Inside a forklift's fixed mast, one cross member holds the ends of the two lifting chains. Positions are from the mast's centre line and forward from the rails' front faces.

- Each chain pulls upward with 17 kN on an M20 adjusting bolt, at ±215 mm and 190 mm forward.
- The moving stage passes through: keep clear ±380 mm up to 100 mm forward, and ±362 mm from there to 150 mm forward.
- A 10 mm steel sheet wraps the mast's front. Its inner face is 215 mm forward, and at this height it has a solid band 105 mm high between two windows. Its sides run back to the rails, about 480 mm out.
- Hose and cables rise at ±145 mm, 200 mm forward, in bundles 45 mm wide; thin leads at ±350 mm, 185 mm forward.
- On top sit a wire encoder, with two M6 screws 96 mm apart on the centre line, and a switch with two M6 screws 40 mm apart at −285 mm; both 185 mm forward.

Between the moving stage and the front sheet there is little room, so the part is a U-shaped plate: a front strip 57 mm deep, and two arms back to the rails. It is 40 mm S355, plasma cut and drilled. The throat is ±386 mm wide, 6 mm clear of the moving stage at each side and 8 mm in front.

The hose and cable slots, 56 mm wide, leave only 27 mm of the strip. As a free beam it would see 17 kN × 171 mm = 2.9 kN m there, or about 400 MPa, more than S355 bears. It is therefore welded along the front sheet's 105 mm band, and together they come to about 130 MPa. The arms are welded to the rails, so the plate also keeps these from spreading.

The chain bolts pass through 22 mm holes and are set by nuts from below. Encoder and switch screw into blind M6 threads 14 mm deep, and the thin leads have 22 mm holes.

The part in OpenSCAD (millimetres):

```openscad
/* Anchor bar.

The rib that takes the mast chains' adjusting bolts. y runs to the rear, with the rails' front faces at y = 570; z = 0 is the underside. */

$fn = 96;
eps = 0.01;

PLATE = 25;
GAP = 0.5;
RAIL_D = 160;
RAIL_W = 60;
RAIL_Y = 650;
RAIL_FRONT = RAIL_Y - RAIL_D / 2;
MAST_X = 495;
OUTER_COLUMN = [50, 150, 6, 9];  // a hollow section backs each outer rail: its width, depth, wall and corner
RAIL_X = MAST_X - OUTER_COLUMN[0];  // the back of the outer channel
THICK = 40;
LOWER_WRAP = [[417, 345], 482, 10];
THROAT = [RAIL_X - RAIL_W + 1, 412, 30];  // the corner of the middle stage's way through the ribs
BEARING_W = 38;
SHEAVE_X = 215;
SHEAVE_Y = 450;
PULLEY_R = 80;
PULLEY_W = 50;
PULLEY_X = SHEAVE_X - (BEARING_W + PULLEY_W) / 2 - PLATE - 2 * GAP;
ANCHOR_Y = 385;
MAST_LEAD = [350, 385];
ADJUSTER_Y = 380;
ENCODER_PITCH = 96;
SWITCH_HOLES = [[0, -20], [0, 20]];
MAST_SWITCH = [-285, ANCHOR_Y];
CLEAR_20 = 22;  // ISO 273

// A point of the right half, followed by its mirror image.
function both(p) = [p, [-p[0], p[1]]];

module window(at, w, h, r) {
    translate(at)
        offset(r)
            square([w - 2 * r, h - 2 * r], center = true);
}

module holes(d, z0, z1, points = [[0, 0]]) {
    for (p = points)
        translate([p[0], p[1], z0])
            cylinder(d = d, h = z1 - z0);
}

// The upper end of a wrap's right flank.
function wrap_end(wrap) =
    let (corner = wrap[0], x = wrap[1], t = wrap[2],
         splay = atan2(x - corner[0], RAIL_FRONT - corner[1]))
    [x, RAIL_FRONT - t * sin(splay) - 0.03];

// Fills a wrap from rail to rail, and so keeps the rails from spreading. Hose and cables pass through it.
module wrap_rib(wrap, t) {
    start = wrap[0];
    end = wrap_end(wrap);
    sheet = wrap[2];
    splay = atan2(end[0] - start[0], end[1] - start[1]);
    r = 25;
    bottom = start[1] + sheet;

    // x of the flank at height y, set in from the wrap
    function side(y, inset = 0) =
        start[0] + (y - start[1]) * tan(splay) - (sheet + GAP + inset) / cos(splay);

    linear_extrude(t)
        difference() {
            hull() {
                for (p = both([side(bottom + r, r), bottom + r]))
                    translate(p) circle(r);
                translate([-side(RAIL_FRONT), RAIL_FRONT - eps])
                    polygon([[0, eps], [2 * side(RAIL_FRONT), eps], [side(RAIL_FRONT), 0]]);
            }
            // the way through for the middle stage
            hull() {
                for (p = both([THROAT[0] - THROAT[2], THROAT[1] + THROAT[2]]))
                    translate(p) circle(THROAT[2]);
                translate([-THROAT[0], RAIL_FRONT])
                    square([2 * THROAT[0], 1]);
            }
            for (p = both(MAST_LEAD))
                translate(p) circle(d = 22);
            for (p = both([PULLEY_X, SHEAVE_Y - PULLEY_R - 5]))
                window(p, PULLEY_W + 6, 40, 8);
        }
}

module anchor_bar() {
    difference() {
        wrap_rib(LOWER_WRAP, THICK);
        holes(CLEAR_20, -eps, THICK + eps, both([SHEAVE_X, ADJUSTER_Y]));
        holes(6, THICK - 14, THICK + eps, both([ENCODER_PITCH / 2, ANCHOR_Y]));
        translate(MAST_SWITCH)
            rotate(90)
                holes(6, THICK - 14, THICK + eps, SWITCH_HOLES);
    }
}

anchor_bar();
```
